Shaft of a servo motor: 4,000 rpm, 12 N m peak, 250 N radial at z = -15. Datum: mounting face, z rearward, in mm.

- Coupling: 14 k6, z = -30 to 0, key 5 x 5 x 20, M4 centre thread, shoulder at z = 0.
- Locating bearing 17 x 35 x 10: z = 4 to 14, held both ways.
- Brake hub: bore 20, z = 36.5 to 50.5, key 6 x 6 x 12; fitted from the front.
- Magnet sleeve and two end rings: bore 22, z = 64 to 142, shrunk on from the rear.
- Rear bearing 12 x 32 x 10: z = 164 to 174.
- Spacer to z = 179, then resolver rotor: bore 9.52, 16 long, key 2 x 2 x 8.
- M8 x 1 lock nut from z = 195, 8 high.
- Finished between centres, dry inside a sealed motor. 1,000 a year.

Parts arrive from both ends, so the diameters rise to a 25 mm collar between hub and magnets and fall away on either side. The collar stops the hub from one side and the first end ring from the other.

C45 is ample. At 12 N m the keyed end, taken as an 11 mm round, sees 46 MPa in torsion. Bending at the 14 mm shoulder adds 250 x 15 x 32 / (π x 14³) = 14 MPa.

I turn it from bar, mill three keyways and grind the seats between centres, with relief grooves beside the main shoulders for the wheel. Bearing seats are 0.01 mm over size and the sleeve's seat is 22.04 mm for the shrink fit. The hub's seat is 0.02 mm under, so the hub slides on.

A 16 mm groove in front of the first bearing takes a snap ring, and a 19 mm groove before the hub takes a circlip.

The part in CadQuery (millimetres):

```python
"""Shaft. The keyways face +x."""

from math import radians, tan
import cadquery as cq

EDGE, LEAD_IN = 0.3, 0.5
TAP_DRILL = {3: 2.5, 4: 3.3}
TAP_RUNOUT, DRILL_POINT = 2.5, 140
FRONT_BEARING, FRONT_BEARING_AT = (17, 35, 10), 4
REAR_BEARING, REAR_BEARING_AT = (12, 32, 10), 164
SNAP_RING = (16, 1)  # groove diameter and wire
HUB_CLIP = (19, 1.2, 2.6, 4)  # DIN 471
CLIP_PLAY = 0.1
STACK_AT, SHEETS, SHEET_T = 68, 140, 0.5
STACK_L = SHEETS * SHEET_T
SLEEVE_BORE = 22
BALANCE_T = 4
BALANCE_AT, SLEEVE_SEAT_END = STACK_AT - BALANCE_T, STACK_AT + STACK_L + BALANCE_T
END_D, END_L = 14, 30
KEY = (5, 20)
KEY_AT = -28.5
KEY_DEPTH = 3
CENTRE_CONE, CENTRE_MOUTH, CENTRE_MOUTH_L, CENTRE_THREAD = 6.7, 4.3, 3.2, 11
BEARING_GRIP, SLEEVE_GRIP, KEY_GRIP, SLIP = 0.01, 0.04, 0.02, 0.02
HUB_SEAT_D, COLLAR_D, NECK_D = 20, 25, 17
RELIEF_W, SHORT_RELIEF_W, RELIEF_DEPTH = 2, 1, 0.25
TAIL_THREAD = 8
TAIL_L = 10
TAIL_RELIEF_D = 6.6
TAIL_CENTRE = 3.2
HUB_AT = 36.5
HUB_L = 14
HUB_KEY, HUB_KEY_DEPTH = (6, 12), 3.5
RESOLVER_AT = 179
RESOLVER_L = 16
RESOLVER_BORE = 9.52
NUT_AT = RESOLVER_AT + RESOLVER_L
RESOLVER_KEY, RESOLVER_KEY_AT, RESOLVER_KEY_DEPTH = (2, 8), RESOLVER_AT + 3, 1.2
RESOLVER_KEY_R = RESOLVER_BORE / 2 - RESOLVER_KEY_DEPTH


def half_section(points):
    """A sketch of (radius, z) corners, to revolve about z."""
    return cq.Workplane("XZ").polyline(points).close()


def tapped_hole(d, depth, runout=TAP_RUNOUT):
    """The room of a blind tapped hole that runs along +z."""
    core, drilled = TAP_DRILL[d] / 2, depth + runout
    return half_section([(0, 0), (d / 2, 0), (d / 2, depth), (core, depth), (core, drilled),
                         (0, drilled + core / tan(radians(DRILL_POINT / 2)))]).revolve(360, (0, 0, 0), (0, 1, 0))


def shaft_profile():
    """(radius, station) from the shaft end to the tail."""
    end, front, rear = END_D / 2, (FRONT_BEARING[0] + BEARING_GRIP) / 2, (REAR_BEARING[0] + BEARING_GRIP) / 2
    hub, sleeve, tail = (HUB_SEAT_D - SLIP) / 2, (SLEEVE_BORE + SLEEVE_GRIP) / 2, (RESOLVER_BORE - SLIP) / 2
    shoulder = FRONT_BEARING_AT + FRONT_BEARING[2]
    return [(end - LEAD_IN, -END_L), (end, LEAD_IN - END_L), (end, 0), (front - EDGE, 0), (front, EDGE),
            (front, shoulder), (hub - EDGE, shoulder), (hub, shoulder + EDGE), (hub, HUB_AT + HUB_L),
            (COLLAR_D / 2 - EDGE, HUB_AT + HUB_L), (COLLAR_D / 2, HUB_AT + HUB_L + EDGE),
            (COLLAR_D / 2, BALANCE_AT - EDGE), (COLLAR_D / 2 - EDGE, BALANCE_AT), (sleeve, BALANCE_AT),
            (sleeve, SLEEVE_SEAT_END), (sleeve - LEAD_IN, SLEEVE_SEAT_END + 1.5), (NECK_D / 2, SLEEVE_SEAT_END + 1.5),
            (NECK_D / 2, REAR_BEARING_AT - EDGE), (NECK_D / 2 - EDGE, REAR_BEARING_AT), (rear, REAR_BEARING_AT),
            (rear, RESOLVER_AT - 2), (rear - EDGE, RESOLVER_AT - 1), (tail, RESOLVER_AT - 1),
            (tail, NUT_AT - RELIEF_W - LEAD_IN), (tail - LEAD_IN, NUT_AT - RELIEF_W), (TAIL_THREAD / 2, NUT_AT - RELIEF_W),
            (TAIL_THREAD / 2, NUT_AT + TAIL_L - 0.7), (TAIL_THREAD / 2 - 0.7, NUT_AT + TAIL_L)]


SHAFT_GROOVES = [(SNAP_RING[0], FRONT_BEARING_AT - SNAP_RING[1] - CLIP_PLAY, SNAP_RING[1] + CLIP_PLAY),
                 (FRONT_BEARING[0] - 2 * RELIEF_DEPTH, FRONT_BEARING_AT + FRONT_BEARING[2] - RELIEF_W, RELIEF_W),
                 (HUB_CLIP[0], HUB_AT - HUB_CLIP[1] - CLIP_PLAY, HUB_CLIP[1] + CLIP_PLAY),
                 (SLEEVE_BORE - 2 * RELIEF_DEPTH, BALANCE_AT, SHORT_RELIEF_W),
                 (REAR_BEARING[0] - 2 * RELIEF_DEPTH, REAR_BEARING_AT, RELIEF_W),
                 (TAIL_RELIEF_D, NUT_AT - RELIEF_W, RELIEF_W)]
HUB_KEY_AT = HUB_AT + 0.5

profile = shaft_profile()
tail_end = profile[-1][1]
shaft = half_section([(0, -END_L), *profile, (0, tail_end)]).revolve(360, (0, 0, 0), (0, 1, 0))
for d, at, width in SHAFT_GROOVES:
    groove = half_section([(d / 2, at), (COLLAR_D, at), (COLLAR_D, at + width), (d / 2, at + width)])
    shaft = shaft.cut(groove.revolve(360, (0, 0, 0), (0, 1, 0)))

cone = (CENTRE_CONE - CENTRE_MOUTH) / 2 / tan(radians(30))
centre = half_section([(0, -END_L), (CENTRE_CONE / 2, -END_L), (CENTRE_MOUTH / 2, cone - END_L),
                       (CENTRE_MOUTH / 2, CENTRE_MOUTH_L - END_L), (0, CENTRE_MOUTH_L - END_L)])
tail_centre = half_section([(0, tail_end - TAIL_CENTRE / 2 / tan(radians(30))), (TAIL_CENTRE / 2, tail_end), (0, tail_end)])
shaft = (
    shaft.cut(centre.revolve(360, (0, 0, 0), (0, 1, 0)))
    .cut(tapped_hole(4, CENTRE_THREAD).translate((0, 0, -END_L)))
    .cut(tail_centre.revolve(360, (0, 0, 0), (0, 1, 0)))
)

# The output keyway, 5 P9, is open at the shaft end
output_keyway = (
    cq.Workplane("YZ", origin=(END_D / 2 - KEY_DEPTH, 0, KEY_AT))
    .slot2D(2 * KEY[1], KEY[0] - KEY_GRIP, 90)
    .extrude(END_D)
)
hub_keyway = (
    cq.Workplane("YZ", origin=(HUB_SEAT_D / 2 - HUB_KEY_DEPTH, 0, HUB_KEY_AT + HUB_KEY[1] / 2))
    .slot2D(HUB_KEY[1], HUB_KEY[0], 90)
    .extrude(HUB_SEAT_D)
)
resolver_keyway = (
    cq.Workplane("YZ", origin=(RESOLVER_KEY_R, 0, RESOLVER_KEY_AT + RESOLVER_KEY[1] / 2))
    .slot2D(RESOLVER_KEY[1], RESOLVER_KEY[0] - KEY_GRIP, 90)
    .extrude(RESOLVER_BORE)
)

result = shaft.cut(output_keyway).cut(hub_keyway).cut(resolver_keyway)
```
